A wheeled surgery cart of 190 kg carries its castors outside its body. This part joins one castor to the cart's floor plate. All positions are from the castor's axis, along the line toward the floor plate.

- Castor: M12 stem, 60 mm long, which first passes a 39 mm spacer below this part.
- Floor plate: 20 mm steel lying on top. Its edge crosses the line at 80 mm; it has M12 threads at 115 and 165 mm.
- A plastic cover above is held by two M4 screws from below, at 26 mm along and 20 mm to either side.
- The cover leaves 34 mm of room round the castor's axis at the outer end.
- Load: 1,000 N upward from the castor's wheels, which can trail 33 mm outside its axis, when the cart rocks onto two castors. It must not sag visibly.
- Floors are mopped daily.
- 240 a year.

With its wheels trailing outward, the castor pushes up 80 + 33 = 113 mm outside the floor plate's edge, so the bending peaks there at 113 N m. A flat bar of S235, 60 x 25 mm, has a section modulus of 6,250 mm³ and sees 18 MPa. It bends about 0.02 mm between that edge and the castor's axis.

Strength alone would allow thinner plate. The castor's thread sets the 25 mm: after the spacer, 21 mm of stem is left, and all of it engages.

The outline is laser-cut, 220 mm long, with 28 mm corner radii that keep the outer end inside the cover. The M12 thread for the castor is tapped through. Two 13.5 mm holes at 115 and 165 mm take the bolts into the floor plate, and two 4.5 mm holes pass the cover's screws. Every hole is square to the plate, so drilling needs one setup. Powder coating keeps mop water off the steel.

CAD program (FreeCAD, mm):

```python
"""Outrigger beam."""

import FreeCAD as App
import Part
from FreeCAD import Vector

CLEAR = {2.5: 2.9, 3: 3.4, 4: 4.5, 5: 5.5, 6: 6.6, 8: 9, 10: 11, 12: 13.5}

BEAM_T = 25
BEAM_HALF = 30
BEAM_L = 190
BEAM_CORNER_R = 28
BEAM_BOLTS = (115, 165)
BEAM_LUGS = ((26, 20), (26, -20))


def drill(points, d):
    """Cutters for like holes through the beam."""
    return [Part.makeCylinder(d / 2, BEAM_T, Vector(x, y, 0)) for x, y in points]


BEAM_HOLES = dict(
    castor=drill([(0, 0)], 12),
    bolts=drill([(u, 0) for u in BEAM_BOLTS], CLEAR[12]),
    cover=drill(BEAM_LUGS, CLEAR[4]))

beam = Part.makeBox(BEAM_L + BEAM_HALF, 2 * BEAM_HALF, BEAM_T, Vector(-BEAM_HALF, -BEAM_HALF, 0))
corners = [e for e in beam.Edges if e.BoundBox.ZLength > BEAM_T / 2]
beam = beam.makeFillet(BEAM_CORNER_R, corners)

result = beam.cut([hole for holes in BEAM_HOLES.values() for hole in holes])
Part.show(result)
```
